- Upright that carries a machine table's side beam on its base frame.
- Datum: top face of the base beam, 80 mm wide, on whose centre line the leg stands.
- Side beam: 100 wide × 150 high, underside at 334, top at 484. Its inner face lies 40 mm outside the leg's centre line, in line with the base beam's outer face.
- A cross tie, 80 × 80, butts against the inner side with its centre at 250.
- Table frames rest on the side beam at 484; the leg must stay below them.
- Cover panels lie flat in the plane of the base beam's outer face.
- Load: 10 kN down through the side beam's centre line (a whole 7.9 kN sheet set down over one leg, plus the 2 kN bridge).
- Indoors; 600 a year.

The load doesn't come down the middle. The side beam hangs on the outer face, its centre 90 mm from the leg's, so 10 kN also bends the leg with 900 N m.

A square hollow section, 80 × 80 × 3 in S235, takes this at about 41 MPa in bending and 11 MPa in compression, far below the 235 MPa yield. A lighter tube would also hold. 80 mm is chosen because it fills the base beam's width, gives the tie a full face to weld to, and brings the outer side flush for the beam and the panels.

The length is 474 mm. That overlaps 140 of the side beam's 150 mm for the welds, and stops 10 mm below the table frames, so a leg cut slightly long can't hold them up. Both ends are square saw cuts.

CAD program (CadQuery, mm):

```python
"""Outer leg."""

import cadquery as cq

FELT_Z = 900
FELT_T = 4
BOARD_T = 22
BOARD_Z = FELT_Z - FELT_T - BOARD_T
BASE_TUBE, POST_TUBE = (80, 120, 4), (80, 80, 3)
EDGE_TUBE = (50, 100, 3)
TOP_Z = BOARD_Z - EDGE_TUBE[1]  # underside of the top frames
BASE_Z = 170
BASE_TOP = BASE_Z + BASE_TUBE[1]

width, height, wall = POST_TUBE
length = TOP_Z - BASE_TOP - 10

bore = (
    cq.Workplane("XY")
    .rect(width - 2 * wall, height - 2 * wall)
    .extrude(length)
    .edges("|Z")
    .fillet(wall)
)

result = (
    cq.Workplane("XY")
    .rect(width, height)
    .extrude(length)
    .edges("|Z")
    .fillet(2 * wall)
    .cut(bore)
)
```
